Inside the plastic calf cuff of a leg frame, something has to spread the load of two bolts and anchor a strap. The lock nuts are on the far side of the frame and are tightened while it is worn, so nobody can reach the bolt heads.

Measured from the midpoint between the bolts, x forward:

- Two M6 carriage bolts, 11 mm above and below, with 6 mm square necks 4 mm long and 16 mm heads.
- Under each head, a steel bush 14.5 mm across; its recess takes up to 2.4 mm of the neck. It runs through the cuff's 6 mm floor and ends flush with the seat.
- The cuff's flat seat ends at x = 14 and reaches at least 29 mm above and below.
- The strap is 38 mm wide and 1.5 mm thick. It is looped on behind the bolts, ahead of x = -20, and pulls rearward and toward the leg with up to 105 N.
- Worn over trousers, indoors. Make 20 a year.

Plastic would let the square necks turn and would creep under the heads, so this is steel: S355 sheet, laser cut and blackened.

Two square holes of 6.5 mm stop the necks from turning. The sheet is 2 mm thick, so 2 mm of each neck passes through it, within the bush's 2.4 mm recess.

The strap hangs in a slot of 4 × 40 mm at x = -14 to -10. That leaves a bar 4 mm wide behind it. Taken as simply supported, the bar sees 105 N × 40 mm / 8 = 525 N mm. Across its 2 mm thickness, with its edges rounded, that is about 210 MPa, against a yield of 355.

The strap bears on the bar's edges, and would chafe through if they were left sharp from the laser. The bar's four long edges are therefore rounded to 0.5 mm before blackening. The rounding runs on round the whole slot and outline, on both faces.

The bushes take the bolts' clamp past the plastic. The outline is 31 × 48 mm, which backs most of the cuff's seat and so spreads the load when the cuff is pulled toward the leg. The corners have a 4 mm radius.

The part in build123d (millimetres):

```python
"""Calf plate."""

from build123d import *

SHEET = 2
STRAP_SLOT_W = 4
STRAP_SLOT_PLAY = 2
CALF_BOLT_SPAN = 22
CALF_BOLT = (6, 1, 30, 18, 16, 3.5, 4)
SQUARE_PLAY = 0.5
CALF_PLATE = (-18, 13, 48, 4)
CALF_SLOT_X = -14  # rear edge of the slot in which the calf strap hangs
CALF_STRAP_W = 38
STRAP_EDGE_R = 0.5  # on the edges that the strap bears on


def plate_outline(plate, play=0):
    rear, front, height, corner = plate
    with BuildSketch() as outline:
        with Locations(((rear + front) / 2, 0)):
            RectangleRounded(front - rear + 2 * play, height + 2 * play, corner + play)
    return outline.sketch


CALF_BOLTS = (-CALF_BOLT_SPAN / 2, CALF_BOLT_SPAN / 2)


def squares(bolt, heights):
    """Holes for the square necks of two carriage bolts."""
    with BuildSketch() as holes:
        with Locations(*((0, z) for z in heights)):
            Rectangle(bolt[0] + SQUARE_PLAY, bolt[0] + SQUARE_PLAY)
    return holes.sketch


def calf_plate_blank():
    with BuildSketch() as blank:
        add(plate_outline(CALF_PLATE))
        with Locations((CALF_SLOT_X, 0)):
            RectangleRounded(STRAP_SLOT_W, CALF_STRAP_W + STRAP_SLOT_PLAY, 1, align=(Align.MIN, Align.CENTER), mode=Mode.SUBTRACT)
        add(squares(CALF_BOLT, CALF_BOLTS), mode=Mode.SUBTRACT)
    return blank.sketch


with BuildPart() as plate:
    extrude(calf_plate_blank(), SHEET)
    # The bar's four long edges; the rounding runs on round the slot and the outline
    fillet(plate.edges().filter_by(Axis.Y).sort_by(Axis.X)[:4], STRAP_EDGE_R)

result = plate.part
```
